After the last connector of a camera stabiliser has been plugged in, the opening it went through has to be closed by hand. It is a rectangle of 8.8 x 7.2 mm with 1.5 mm corners in a flat aluminium floor 1.2 mm thick, and can be reached from below only. A flat cable, 0.55 mm thick and 1.9 mm wide, must still come through, flat across the opening and 1.6 mm from one short end. It leads to a coil that pulls on it whenever the rod is drawn out, and this pull shouldn't reach the connector. The closure has to come out again for repair. 500,000 a year.

Closing by hand, holding a cable and coming out again all suit a soft plug, so it is moulded in TPE and snaps in.

The body fills the opening and stands 0.8 mm above the floor. There a bead on each long side reaches 0.3 mm over the edge. The beads are low enough to be stripped out of the mould's cavity, so no side action is needed. Below, a lip 0.7 mm wide and 0.8 mm thick stops it from being pushed through.

The cable is already connected and can't be threaded, so a slit runs in from one long side and the bung slips over it. The body is just the size of the opening, so a slit as wide as the cable's thickness, 0.55 mm, wouldn't squeeze the cable, and the coil's pull would reach the connector. The slit is therefore 0.3 mm wide, so that the cable has to spread it by 0.25 mm while the opening holds the soft walls in; whether that keeps the pull off the connector is to be tested. The rest of the body is hollowed to walls of about 1 mm, so that it yields when pressed in.

The model, in OpenSCAD:

```openscad
/*
Hatch bung. Snaps from below into the opening in the aluminium floor.
z points up, with the floor's underside at z = -4.2; the opening runs from x = -11.6 to -2.8, with its middle at y = 0.
*/

$fn = 96;
eps = 0.01;

WIRE_T = 0.55;
WIRE_W = 1.9;
PAN_BASE_Z = [-4.2, 2.3];
PAN_BASE_WALL = 1.2;
HATCH_X = [-11.6, -2.8];
HATCH_W = 7.2;
BUNG_LIP = 0.7;
BUNG_BEAD = 0.3;

BUNG_SLIT_X = HATCH_X[1] - 1.6;
BUNG_SLIT_W = WIRE_T - 0.25;  // the cable has to spread it, and is gripped

low = PAN_BASE_Z[0];
top = low + PAN_BASE_WALL;

function taper(height, angle) = abs(height) * tan(angle);

function span(width, middle = 0) = [middle - width / 2, middle + width / 2];

// A box over the spans x and y at z1, with corners r, narrowing down towards z0.
module block(x, y, z0, z1, r, draft = 0) {
    hull()
        for (cx = [x[0] + r, x[1] - r], cy = [y[0] + r, y[1] - r])
            translate([cx, cy, z0])
                cylinder(h = z1 - z0, r1 = r - taper(z1 - z0, draft), r2 = r);
}

module hatch(grow, z0, z1) {
    block([HATCH_X[0] - grow, HATCH_X[1] + grow], span(HATCH_W + 2 * grow), z0, z1, 1.5 + grow);
}

// Snap bead along one side, k = -1 or 1
module bead(k) {
    x0 = HATCH_X[0] + 1.6;
    x1 = BUNG_SLIT_X - 0.8;
    translate([x0, 0, 0])
        rotate([90, 0, 90])
            linear_extrude(height = x1 - x0)
                polygon([
                    [k * (HATCH_W / 2 - 0.2), top],
                    [k * (HATCH_W / 2 + BUNG_BEAD), top],
                    [k * HATCH_W / 2, top + 0.8],
                    [k * (HATCH_W / 2 - 0.2), top + 0.8]
                ]);
}

difference() {
    union() {
        hatch(BUNG_LIP, low - 0.8, low);
        hatch(0, low - eps, top + 0.8);
        for (k = [-1, 1])
            bead(k);
    }

    // Pocket, open at the top
    block([HATCH_X[0] + 1, BUNG_SLIT_X - 1.3], span(HATCH_W - 2), low + 0.3, top + 0.8 + eps, 0.5, 2);

    // Cable slit, open to the +y side
    translate([BUNG_SLIT_X - BUNG_SLIT_W / 2, -WIRE_W / 2, low - 1])
        cube([BUNG_SLIT_W, HATCH_W + WIRE_W / 2, top - low + 2]);
}
```
